- Holds a robot's computer and power board inside the chest, and ties the rear edges of two shoulder plates together.
- Datum: the middle of the body at shoulder height, in the plane of those rear edges.
- Shoulder plates: M4 threads 118 mm either side, at heights -40 and 25.
- Computer: 110 wide, 104 deep, 60 high, 0.87 kg. It stands at height -128, its centre 60 mm ahead of the plane; M4 threads in its underside, 90 by 84 mm apart.
- Power board: behind the plane, centre at height -36, M3 holes 110 by 74 mm apart.
- Rear cover: carried on four posts at ±50 mm, heights -92 and 20.
- Leads with plugs pass from board to computer above the computer.
- Below, 89 to 101 mm ahead of the plane, a tilting bracket sweeps up to height -131, but no higher than -136 beyond 41 mm either side. In front, an upright stands 125 mm ahead of the plane.
- Keep it light. 150 a year.

At the height asked, there is only 3 mm between the computer's foot and the bracket that sweeps below it, so no rib or flange can hang under the middle of the shelf, and I leave it a plain sheet. I fold the whole tray from one piece of 2.28 mm 5052-H32, which takes a 3 mm inside bend without cracking. The shelf's underside rises from -130.3 at the fold to -128 over the bracket. The heads of the computer's front screws hang to -129.8, beside the high part of the bracket.

The load is small: 0.87 x 9.81 x 0.06 = 0.5 N m at the bend, or about 5 MPa over its 124 mm width.

With a square fold, the shelf could strike the bracket. It would lie only 0.7 mm above the sweep. A fold that is open by half a degree takes 0.9 mm of that, 101 mm ahead of the plane. The upright also gives below the lower shoulder screws. Its window leaves as little as 48 mm of width there, so it turns by at most 512 x 88 / (70000 x 47) = 0.014 rad, which takes up to another 1.4 mm. So I close the fold to 88.5 degrees between shelf and upright, within half a degree. That lifts the shelf by at least 1.5 mm over the bracket, and leaves at least 0.8 mm with the computer on it. The middle of the computer then stands 1.6 mm above the height asked, where only leads pass over it. It also leans back, by 2 degrees at most, toward the studs of the lower posts, which come 5.7 mm through the sheet: 7.7 - 5.7 - 38 x sin 2° = 0.7 mm stays free.

The upright part is 252 mm wide at the top, to reach both shoulder plates, and 136 mm wide lower down. The shelf runs 114 mm forward and stops short of the upright in front.

Everything mounts through plain laser-cut holes, so the flat blank carries all positions and only the shelf depends on the fold. A slot of 68 by 18 mm passes the plugs. Two large windows, in front of the board and under the computer, take weight out where nothing is fixed.

The part in CadQuery (millimetres):

```python
"""Electronics tray. Closes the shoulder box behind; its shelf carries the computer.

Y points to the back, Z up. The origin lies 464 below the brief's datum and 59.72 ahead of it.
"""

import math
import cadquery as cq

SHOULDER_Z = 464
SHEET = 2.28
FORMED_WALL = 3
CLEAR = {2: 2.4, 2.5: 2.9, 3: 3.4, 4: 4.5, 5: 5.5, 6: 6.6, 8: 9}
RING_PLATE = 12
CHEST_Y = 110
SHELF_Z = 336  # at the fold
FOLD = 88.5  # degrees between shelf and upright, within 0.5: lifts the shelf over the bracket that sweeps below
BACK_POST = 45
TRAY_Y = CHEST_Y - FORMED_WALL - BACK_POST - SHEET
SHOULDER_SEAT_X = 124
TRAY_BOLTS = (-40, 25)
BACK_SCREWS = [(x, z) for x in (-50, 50) for z in (372, 484)]
POWER_Z = 428
POWER_HOLES = [(x, y) for x in (-55, 55) for y in (-37, 37)]
COMPUTER_HOLES = (90, 84)


def shoulder_bolts(heights):
    return [(side * (SHOULDER_SEAT_X - RING_PLATE / 2), SHOULDER_Z + z) for side in (1, -1) for z in heights]


half, bend = 62, 3
# the shelf's upper face, which rises toward the front
shelf = cq.Location((0, TRAY_Y, SHELF_Z), (1, 0, 0), FOLD - 90) * cq.Location((0, -TRAY_Y, 0))

back = cq.Workplane("XZ", origin=(0, TRAY_Y, 0))
power = cq.Workplane("XZ", origin=(0, TRAY_Y, POWER_Z))
shelf_top = cq.Workplane(cq.Plane(shelf))

right = [(half + 6, 360), (half + 6, 412), (SHOULDER_SEAT_X + 2, 412), (SHOULDER_SEAT_X + 2, 498)]
upright = (
    back.polyline(right + [(-x, z) for x, z in reversed(right)])
    .close()
    .extrude(-SHEET)
    .edges("|Y")
    .edges("not <Z")
    .fillet(6)
)

front_edge = [(shelf * cq.Location((0, -54, z))).toTuple()[0][1:] for z in (0, -SHEET)]
outer_fold = (TRAY_Y + SHEET, SHELF_Z - SHEET / math.tan(math.radians(FOLD / 2)))
folded = (
    cq.Workplane("YZ")
    .polyline([(TRAY_Y, 360), (TRAY_Y, SHELF_Z), *front_edge, outer_fold, (TRAY_Y + SHEET, 360)])
    .close()
    .extrude(half, both=True)
    .edges(cq.selectors.NearestToPointSelector((0, TRAY_Y, SHELF_Z)))
    .fillet(bend)
    .edges(cq.selectors.NearestToPointSelector((0, *outer_fold)))
    .fillet(bend + SHEET)
)

power_opening = cq.Sketch().rect(88, 56).vertices().fillet(14)
shelf_opening = cq.Sketch().rect(68, 64).vertices().fillet(14)

tray = (
    upright.union(folded)
    .copyWorkplane(back)
    .pushPoints(shoulder_bolts(TRAY_BOLTS) + BACK_SCREWS)
    .hole(CLEAR[4])
    .copyWorkplane(power)
    .pushPoints(POWER_HOLES)
    .hole(CLEAR[3])
    # cable way
    .copyWorkplane(back)
    .pushPoints([(0, 483)])
    .slot2D(68, 18)
    .cutBlind(-SHEET)
    .copyWorkplane(power)
    .placeSketch(power_opening)
    .cutBlind(-SHEET)
    .copyWorkplane(shelf_top)
    .placeSketch(shelf_opening)
    .cutBlind(-(SHEET + 1))
    .copyWorkplane(shelf_top)
    .rarray(*COMPUTER_HOLES, 2, 2)
    .hole(CLEAR[4])
)

result = tray
```
